- Gives the end of a thin stop rod enough face to catch thick shafts. Shafts of 4 to 20 mm are pushed against it by hand.
- Datum: the rod's axis; the rod is 3 mm across, hardened and ground.
- Shafts lie parallel to the rod. A 4 mm shaft has its centre 0.8 mm below the axis; a 20 mm shaft has its lowest point 0.4 mm above it.
- Two support rollers, 23 mm across, lie 11.6 mm to either side and 7.7 mm below. The paddle must pass between them.
- A 5 mm axle runs parallel above the rod, its centre as low as 6.1 mm.
- It must not turn or slide on the rod.
- 100 a year, dry indoor use.

A bare rod would overlap a 20 mm shaft by only 1.1 mm, and a chamfer on the shaft could ride over it. The paddle reaches 5.6 mm above the axis and catches up to 4.7 mm at its ears.

The neighbours shape the rest. The lower end is a 2.2 mm radius and the flanks open at 30°, which keeps about 0.2 mm off both rollers. Above them the paddle widens to two ears. Between the ears a notch of 2.8 mm radius, centred 6.1 mm up, lets the 5 mm axle come down to its lowest setting.

A flat shape like this is quickly laser cut from 1.5 mm DC01. The hole is then reamed in a jig to 2.98 mm, because a laser-cut hole would not hold a press fit on the ground rod. Blackening adds almost no thickness.

The part in CadQuery (millimetres):

```python
"""Stop paddle."""

from math import cos, radians, sin, tan
import cadquery as cq

ROD_D = 3
PADDLE_T, PADDLE_R, PADDLE_H, PADDLE_FLANK, PADDLE_NOTCH, PADDLE_FIT = 1.5, 2.2, 5.6, 30, (2.8, 6.1), 0.02


def paddle_outline():
    """About the rod, y up."""
    root_x = PADDLE_R * cos(radians(PADDLE_FLANK))
    root_y = -PADDLE_R * sin(radians(PADDLE_FLANK))
    ear = root_x + (PADDLE_H - root_y) * tan(radians(PADDLE_FLANK))
    return (
        cq.Workplane("XY")
        .moveTo(-root_x, root_y)
        .threePointArc((0, -PADDLE_R), (root_x, root_y))
        .lineTo(ear, PADDLE_H)
        .lineTo(-ear, PADDLE_H)
        .close()
    )


def make_stop_paddle():
    notch = cq.Workplane("XY").center(0, PADDLE_NOTCH[1]).circle(PADDLE_NOTCH[0]).extrude(PADDLE_T)
    bore = cq.Workplane("XY").circle((ROD_D - PADDLE_FIT) / 2).extrude(PADDLE_T)
    return (
        paddle_outline()
        .extrude(PADDLE_T)
        .cut(notch)
        .edges("|Z")
        .edges(">Y")
        .fillet(0.5)
        .cut(bore)
    )


result = make_stop_paddle()
```
